- Lets the owner of a padlock lift its stack of code sleeves with a pen, from below.
- Datum: lock's base, z up the stack's axis, mm.
- Body: two shells, parted through the stack's axis. Ø3.8 hole through a base 1.3 thick; above it a space 7.8 from front to back, up to a ledge at z 4.25, where the passage narrows to Ø6.4. These heights are at the parting: with the draft of 1.5°, the space's floor rises to z 1.39 and the ledge falls to z 4.16 at 3.6 in front of the axis and behind it.
- Lowest sleeve: ring-shaped foot at z 4.7, Ø6.1 outside and Ø4.8 inside. Lift it 1.8, no more, and keep it in line while the stack is handled loose.
- Code shaft: Ø2.4, foot at z 4.2, coming down to z 2.2 whenever the lock is opened.
- Loads: pen 30 N up; up to 80 N down through the sleeves if the lock is forced.
- The pin must not fall out or stand proud of the base; rain reaches it.
- 300,000 a year.

The pin is a turned shape, but it is die-cast in zinc, parted under its collar, which saves turning at this volume. Nickel covers the end that shows.

A 7.2 mm collar, 1 mm thick, does the stopping. It rests on the base, and after 1.8 mm its top meets the ledge. Where the shoulder meets it, 80 N gives 80 ÷ (π × 6.2 × 1) = 4 MPa of average shear.

The 3.6 mm stem ends 0.2 mm inside the base, with a shallow cone that keeps the pen centred. A chamfer leads the stem back into its hole.

Above the collar a 6.2 mm shoulder carries the sleeve. A 4.5 mm pilot goes 2.2 mm up into the sleeve's bore and holds the loose stack in line. The inside is hollow, 2.8 mm at the floor, because the shaft dives into it. The floor lies at z 1.9, 0.3 mm below the shaft's lowest point.

The model, in CadQuery:

```python
"""Reset pin. Origin under the collar. The chamfer leads the stem back into its hole."""

from math import radians, tan
import cadquery as cq

DRAFT = 1.5
PLAY = 0.1  # a side, on all that slides or turns
FIT = 2 * PLAY
SPARE = 0.3  # margin where the tolerances of several pieces add up
BUTTON_STROKE = 2
DIAL_Z = 8.5
DIAL_PITCH = 6.6
DIALS = [DIAL_Z + i * DIAL_PITCH for i in range(3)]
SLEEVE_D = 6.2
SLEEVE_BORE = 4.6
SLEEVE_TOP = 2.8
STACK_FOOT = DIALS[0] + SLEEVE_TOP - DIAL_PITCH
SHAFT_D, SHAFT_FOOT = 2.4, 4.2
RESET_D, RESET_EDGE, RESET_SUNK, RESET_SEAT, PEN_D = 3.6, 0.4, 0.2, 1.4, 1.6
COLLAR_D, COLLAR_T = 7.2, 1  # of the reset pin; it stops the pin both ways
PILOT_L = 2.2  # of the reset pin, in the lowest sleeve; it keeps the stack in line until that is laid in
SLOPE = tan(radians(DRAFT))


def revolved(*corners):
    """A half section in radius and z, turned about z."""
    return cq.Workplane("XZ").polyline(corners).close().revolve(360, (0, 0, 0), (0, 1, 0))


foot, top = RESET_SUNK - RESET_SEAT, STACK_FOOT - RESET_SEAT
floor = SHAFT_FOOT - BUTTON_STROKE - SPARE - RESET_SEAT
r, stem, bore, pilot = SLEEVE_D / 2, RESET_D / 2, SHAFT_D / 2 + FIT, SLEEVE_BORE / 2 - PLAY / 2
pin = revolved((0, foot + PEN_D / 3), (PEN_D / 2, foot), (stem - RESET_EDGE, foot), (stem, foot + RESET_EDGE), (stem, 0),
               (COLLAR_D / 2, 0), (COLLAR_D / 2, COLLAR_T), (r, COLLAR_T), (r - top * SLOPE, top),
               (pilot, top), (pilot - PILOT_L * SLOPE, top + PILOT_L),
               (bore + (top + PILOT_L) * SLOPE, top + PILOT_L), (bore, floor), (0, floor))

result = pin
```
